This removable panel shuts a 640 x 1180 mm opening in an air shower's wall and carries eight nozzles; 240 are needed a year. From the opening's middle, the nozzles sit 200 mm to each side, at heights of -510, -200, 110 and 420 mm, each with a 120 mm flange in front, a dish up to 91 mm across behind it, and three M4 studs on a 106 mm circle with 5.5 mm weld flanges; the wall has twenty M5 nuts round a 672 x 1212 mm rectangle, at 168 and 202 mm pitch, a 30 mm wide gasket, and two shoulder screws (shoulder 6, head 10 mm) at ±252 and 608.5 mm, while two grips with M5 feet 120 mm apart centre on ±200 and -45 mm. Three steel angles, 15 x 25 x 1.5 mm and 600 mm long, are welded across its back at heights of -355, -45 and 265 mm. Air at 375 Pa pushes it outward with 283 N, a switch plate begins 361 mm to one side, one person lifts it off for filter changes, and it is wiped with isopropanol.

One person must lift this panel, so weight decides the gauge. At 700 x 1240 mm, 1.5 mm DC01 weighs 0.868 m² x 1.5 x 7.85 = 10 kg before its holes are cut; 2 mm would make nearly 14. Sheet this thin would bulge under the air, so the three welded angles cut its span from 672 mm to 341 at most. It is laser cut, and powder-coated against the wiping. The outline covers the whole 30 mm gasket and stays 11 mm clear of the switch plate.

Each nozzle has a 92 mm hole, which clears the dish. The stud holes are 6.5 mm, so the weld flanges sink in and the nozzle's flange lies flat.

Twenty 5.5 mm holes take the wall screws. The air's push is 283/20 = 14 N on each, and the gasket adds more.

The two 11 mm holes at the top let one person do the job. They lie 2.5 mm below the shoulder screws' axes, so their upper edges rest on the shoulders and the heads overlap them by 2 mm. With the other screws out, the panel still hangs. Raised 2.5 mm by its grips, it passes over the heads.

CAD program (CadQuery, mm):

```python
"""Nozzle panel. Carries eight nozzles. With its screws out it hangs behind the heads of two shoulder screws, and is lifted off by its grips"""

import math
import cadquery as cq

PANEL = 1.5
CLEAR = {3: 3.4, 4: 4.5, 5: 5.5, 6: 6.6, 8: 9}
STUD_FLANGE_HOLE = 6.5
PANEL_R = 5  # corners of screwed panels and of their openings


def grid(us, vs):
    return [(u, v) for v in vs for u in us]


def row(count, pitch, middle=0):
    return [middle + (k - (count - 1) / 2) * pitch for k in range(count)]


def rim(us, vs):
    """The places of a grid that lie on its border."""
    return [(u, v) for u, v in grid(us, vs) if u in (us[0], us[-1]) or v in (vs[0], vs[-1])]


def polar(radius, degrees):
    return radius * math.cos(math.radians(degrees)), radius * math.sin(math.radians(degrees))


def ring(count, diameter, start=0):
    return [polar(diameter / 2, start + 360 * k / count) for k in range(count)]


OPENING_W, OPENING_H, GASKET_W = 640, 1180, 30
PANEL_SCREWS = rim(row(5, 168), row(7, 202))
HANGERS = grid(row(2, 504), [PANEL_SCREWS[-1][1]])
HANGER_HOLE = 11
GRIP_CENTRES = 120
NOZZLE_U, NOZZLE_PITCH, NOZZLE_V = row(2, 400), 310, -45  # the rows' middle lies 45 below the opening's
NOZZLES = grid(NOZZLE_U, row(4, NOZZLE_PITCH, NOZZLE_V))
GRIP_SCREWS = grid(NOZZLE_U, row(2, GRIP_CENTRES, NOZZLE_V))
NOZZLE_HOLE = 92
NOZZLE_STUDS = ring(3, 106, 90)


panel = (
    cq.Workplane("XY")
    .box(OPENING_W + 2 * GASKET_W, OPENING_H + 2 * GASKET_W, PANEL, centered=(True, True, False))
    .edges("|Z")
    .fillet(PANEL_R)
    .faces(">Z")
    .workplane(origin=(0, 0, PANEL))
    .pushPoints(NOZZLES)
    .hole(NOZZLE_HOLE)
    .pushPoints([(u + du, v + dv) for u, v in NOZZLES for du, dv in NOZZLE_STUDS])
    .hole(STUD_FLANGE_HOLE)
    .pushPoints(PANEL_SCREWS + GRIP_SCREWS)
    .hole(CLEAR[5])
    .pushPoints(HANGERS)
    .hole(HANGER_HOLE)
)

result = panel
```
